All the air into and out of a vacuum chamber passes through this one fitting in its lid. Datum is the lid's top face. The lid there is two steel plates, 16 mm together, with a 21.2 mm hole in the upper plate and a 20.3 mm hole in the lower. The fitting is to be made vacuum-tight against the lower plate from underneath. On top it carries a brass pipe cross with a G1/2 female socket 16 mm deep, screwed on with thread sealant. The cross needs at least 10 mm of space above the lid. The clear bore must be 12 mm or more so that venting is quick. It meets resin fumes and the odd knock on the manifold above. 300 a year.

Vacuum-tight from underneath, in a steel plate, means a weld, so the nipple is turned from S355 and not from brass. A 20 mm spigot, 21 mm long, goes through both plates and stands out 5 mm below to give the fillet weld a corner. Above the lid a 23 mm shoulder sits over the hole and lifts the cross by 12 mm. That also keeps the thread's foot 28 mm from the weld's heat. The G1/2 thread is 13 mm long overall, within the 16 mm socket, with a relief at its foot so that the cross can screw right down to the shoulder. The bore is 13 mm, which leaves 2.6 mm of wall under the 18.2 mm relief, the thinnest place. The outside is powder coated with the thread masked.

The part in FreeCAD (millimetres):

```python
"""Port nipple."""

import FreeCAD as App
import Part
from FreeCAD import Vector

EDGE = 0.5  # chamfer on the spigot's lower end
PLATE = 8
G12 = 20.955
STUD_L, LEAD, RELIEF_D, RELIEF_W = 13, 1.3, 18.2, 3.15
NIPPLE_D, NIPPLE_H, NIPPLE_BORE = 23, 12, 13
SPIGOT_D = 20
SPIGOT_L = 2 * PLATE + 5


def stud():
    """G1/2 male thread with its relief, standing on its shoulder."""
    relief = Part.makeCylinder(RELIEF_D / 2, RELIEF_W)
    thread = Part.makeCylinder(G12 / 2, STUD_L - LEAD - RELIEF_W, Vector(0, 0, RELIEF_W))
    lead = Part.makeCone(G12 / 2, G12 / 2 - LEAD, LEAD, Vector(0, 0, STUD_L - LEAD))
    return relief.multiFuse([thread, lead])


spigot = Part.makeCylinder(SPIGOT_D / 2, SPIGOT_L, Vector(0, 0, -SPIGOT_L))
bottom = [e for e in spigot.Edges if e.BoundBox.ZMax < -SPIGOT_L + 0.01]
spigot = spigot.makeChamfer(EDGE, bottom)

nipple = spigot.multiFuse([
    Part.makeCylinder(NIPPLE_D / 2, NIPPLE_H),
    stud().translated(Vector(0, 0, NIPPLE_H)),
])
bore = Part.makeCylinder(NIPPLE_BORE / 2, SPIGOT_L + NIPPLE_H + STUD_L + 2,
                         Vector(0, 0, -SPIGOT_L - 1))
nipple = nipple.cut(bore).removeSplitter()

result = nipple
Part.show(result)
```
